- Upper side member of a machine guard, over two outward-opening doors.
- Datum: rear end. It spans 1,420 mm between 40 mm square stainless posts, flush with them outside and on top.
- Roof sheet above: M4 screws at 113.6, 568 and 1,306.4 mm.
- Two door locks on its inner side, each on a pair of M4 screws: 560.5 and 636.5 mm; 783.5 and 859.5 mm.
- Two small stop plates join the inner side at 668.5 and 751.5 mm.
- The doors' tops are 3 mm below it.
- Worst load: someone hauls at a locked door with 1,300 N, outward, midway between a lock's screws and 38 mm below the rail's middle.
- In full view, wiped with solvent. Yearly need: 20.

To run flush with the posts, the rail is the same 40 mm square tube, with a 2 mm wall, sawn to 1,420 mm. It is 304, which can be welded, polished and wiped with solvent without a coating.

The hauled door decides the wall. If the rail merely rested on its posts, 1,300 N at the rear lock would bend it with about 430 N m beside the lock's screw. The section modulus there, less the hole, is about 3,200 mm³, so it sees some 134 MPa. That is well below the roughly 210 MPa at which 304 yields, and the welded ends help.

A 2 mm wall is too thin to tap. Each M4 screw gets a rivet nut in a 6 mm hole, countersunk so that roof and locks lie flat: three on top, four inside. The pull acts below the rail, so the lock pries on the lower end of its flat side, 17.5 mm below the screws, and draws each insert with 1,300 × 20.5 / 17.5 / 2 = 761 N.

The model, in CadQuery:

```python
"""Left top rail. x runs forward from the guard's outer rear corner, so the rail's rear end, the brief's datum, lies at x = 40; y points into the guard, z up."""

import cadquery as cq

RIVET_NUTS = {4: (6, 8.7, 4.5), 5: (7, 9.8, 5.5), 6: (9, 11.2, 6.5)}  # hole, length once set, length of thread
LEAD_IN = 0.5
DEPTH = 1500
POST = 40
GUARD_WALL = 2
GUARD_R = 2.5
GAP = 3
GATE_W = {"Side": (DEPTH - 2 * POST - 3 * GAP) / 2}
JAMB = POST + GAP
GATES = [  # name, face, hinged edge, hand, size
    ("left rear door", "left", JAMB, 1, "Side"), ("left front door", "left", DEPTH - JAMB, -1, "Side"),
]
INTERLOCK_IN = 110
INTERLOCK_HOLES = 76


def nut_seats(body, d, plane, points):
    """Holes for flush rivet nuts, countersunk on the face at the plane."""
    bore = RIVET_NUTS[d][0]
    return body.copyWorkplane(plane).pushPoints(points).cskHole(bore, bore + 2 * LEAD_IN, 90, depth=POST / 2)


def tube(size, wall, r, length):
    start = cq.Workplane("YZ", origin=(POST, 0, 0))
    outside = start.rect(size, size).extrude(length).edges("|X").fillet(r)
    inside = start.rect(size - 2 * wall, size - 2 * wall).extrude(length).edges("|X").fillet(r - wall)
    return outside.cut(inside)


rail_length = DEPTH - 2 * POST
rail_screws = [POST + rail_length * k for k in (0.08, 0.4, 0.92)]
interlocks = [x + hand * (GATE_W[size] - INTERLOCK_IN) for _, _, x, hand, size in GATES]
inner_screws = [x + s * INTERLOCK_HOLES / 2 for x in interlocks for s in (-1, 1)]

INNER = cq.Workplane("ZX", origin=(0, POST / 2, 0))  # sketches in z and x; its own z runs along y
TOP = cq.Workplane("XY", origin=(0, 0, POST / 2))

rail = tube(POST, GUARD_WALL, GUARD_R, rail_length)
rail = nut_seats(rail, 4, INNER, [(0, x) for x in inner_screws])
rail = nut_seats(rail, 4, TOP, [(x, 0) for x in rail_screws])

result = rail
```
